- Sits between a worm reducer and the 5 mm steel side plate of a tracked mower, and sets the distance between them.
- Datum: the reducer's output axis and its middle plane.
- The reducer's mounting face is 53 mm from that plane and 110 mm across. An 80 mm spigot stands 2.5 mm out of it.
- Four M8 threads, 18 mm deep, lie on a 95 mm circle at 45 degrees. Bolts 25 mm long enter from beyond the side plate.
- The motor's flange reaches 55 mm from the middle plane, and must clear the side plate by at least 2 mm.
- Torque: 255 N m at peak, in both directions.
- Mud and water outside.
- 600 a year.

Bolted straight to the plate, the motor's flange would foul it by 55 - 53 = 2 mm. A 5 mm disc turns that into 3 mm of clearance. It also leaves 25 - 5 - 5 = 15 mm of bolt in the 18 mm threads, so they don't bottom.

The disc is S235, like the side plate, and is welded to it. At 120 mm it is 5 mm wider all round than the reducer's face, which leaves a ledge for the weld.

The bore is 80.4 mm and centres the spigot with 0.2 mm a side. Four 8.5 mm holes match the reducer. Each bolt position passes 255 / (4 x 0.0475) = 1.34 kN, by friction between the clamped faces.

Between bore and bolt holes only 3 mm of metal remain. That is enough here, since the metal is clamped flat and not pulled. Laser cutting gives the whole part in one step.

CAD program (build123d, mm):

```python
"""Reducer pad. Stands the reducer off the side plate, which the motor's flange then clears by 3 mm.

The x axis is the reducer's output axis; x = 0 is the pad's own middle plane, 55.5 mm from the reducer's.
"""

from math import cos, radians, sin
from build123d import *

PLATE = 5
REDUCER_PCD = 95


def discs(plane, d, centres=((0, 0),)):
    with BuildSketch(plane) as sketch:
        with Locations(*centres):
            Circle(d / 2)
    return sketch.sketch


def circle_of(d, count, start=45, centre=(0, 0)):
    return [(centre[0] + d / 2 * cos(a), centre[1] + d / 2 * sin(a)) for a in (radians(start + 360 * k / count) for k in range(count))]


CUT_OUT = Mode.SUBTRACT


def reducer_holes(centre):
    return discs(Plane.YZ, 80.4, [centre]) + discs(Plane.YZ, 8.5, circle_of(REDUCER_PCD, 4, 45, centre))


with BuildPart() as pad:
    extrude(discs(Plane.YZ, 120), PLATE / 2, both=True)
    extrude(reducer_holes((0, 0)), PLATE, both=True, mode=CUT_OUT)

result = pad.part
```
